Four of these go on each drone, 20,000 a year: single propeller blades for the rotors that turn anticlockwise seen from above. Each swings freely on a Ø2.5 mm pin, 8.3 mm from the shaft, in a hub slot 3.3 mm high with a round pocket of Ø7.6 about the pin. The next rotor's shaft is 230 mm away and its blades need the same reach. At 9,800 rpm a blade must lift 3.1 N. Hirers will fly them into gutters and fold them against the arm for transport.

Knocks decide the material: polycarbonate bends where a brittle blade would chip, and it moulds cheaply in this number. The tip ends 101.7 mm from the pin, making a 220 mm propeller with 10 mm to the next disc.

The chord peaks at 22 mm and falls to 7 at the tip. Pitch drops from 22° near the root to 8° at the tip, so most of the blade follows a helix of roughly 90 mm a turn. The section is 1.8 mm thick at the widest chord and 1.2 at the tip, with 1.1 mm kept near both edges so that the mould fills; the tail is bevelled to 0.5.

At full speed a 2.9 g blade pulls with 0.0029 x 1,026² x 0.056 = 170 N. Over the 11.7 mm² neck that is 14.5 MPa. The eye is 3.1 mm high in the 3.3 mm slot, which lets the blade rise about 1.6°, so the pull can carry most of the lift. Fatigue at the neck needs a spin test.

The model, in CadQuery:

```python
"""Anticlockwise blade."""

import math
import cadquery as cq

SIDES = (1, -1)
HUB_SLOT = 3.3
BLADE_PIN_D = 2.5
BLADE_EDGE, BLADE_NOSE, BLADE_BEVEL, BLADE_LAND = 1.1, 1.2, 0.9, 0.5
BLADE_ROOT = [(1.5, 5.4, 0, 2.7, 2.3), (6.5, 5.4, 0, 2.7, 2.2), (13, 10, 17, 2.3, 1.4), (22, 18, 22, 2.0, 1.15)]
BLADE_ROWS = [BLADE_ROOT[-1], *((*row, BLADE_EDGE) for row in ((38, 22, 17, 1.8), (54, 20.5, 13, 1.6), (70, 17.5, 10.5, 1.45), (86, 14, 9, 1.3), (101.7, 7, 8, 1.2)))]


def slope(angle):
    return math.tan(math.radians(angle))


def blade_section(row):
    """A cambered aerofoil with a round nose and a bevelled tail; the blade turns anticlockwise."""
    x, chord, pitch, thick, edge = row
    lead, camber = chord * (0.5 if x < 10 else 0.42), 0.035 * chord * (x > 10)

    def at(aft, half):
        return cq.Vector(x, lead - aft, (lead - aft) * slope(pitch) + 4 * camber * aft * (chord - aft) / chord ** 2 + half)

    upper, lower = ([at(aft, s * t / 2) for aft, t in ((BLADE_NOSE, edge), (0.45 * chord, thick), (chord - BLADE_BEVEL, edge))] for s in SIDES)
    back, face = (cq.Edge.makeSpline(points, parameters=[0, 0.45, 1]) for points in (upper, lower))
    reach = BLADE_NOSE * 4 / 3
    nose = cq.Edge.makeBezier([upper[0], upper[0] - back.tangentAt(0) * reach, lower[0] - face.tangentAt(0) * reach, lower[0]])
    land = (edge - BLADE_EDGE + BLADE_LAND) / 2
    tail = cq.Wire.makePolygon([lower[-1], at(chord, -land), at(chord, land), upper[-1]])
    return cq.Wire.assembleEdges([nose, face, *tail.Edges(), back])


root = cq.Solid.makeLoft([blade_section(row) for row in BLADE_ROOT], True)
blade = cq.Solid.makeLoft([blade_section(row) for row in BLADE_ROWS])
hub = (
    cq.Workplane("XY")
    .circle(3.6)
    .circle(BLADE_PIN_D / 2 + 0.08)
    .extrude((HUB_SLOT - 0.2) / 2, both=True)
)

result = cq.Workplane(obj=root).union(cq.Workplane(obj=blade)).union(hub)
```
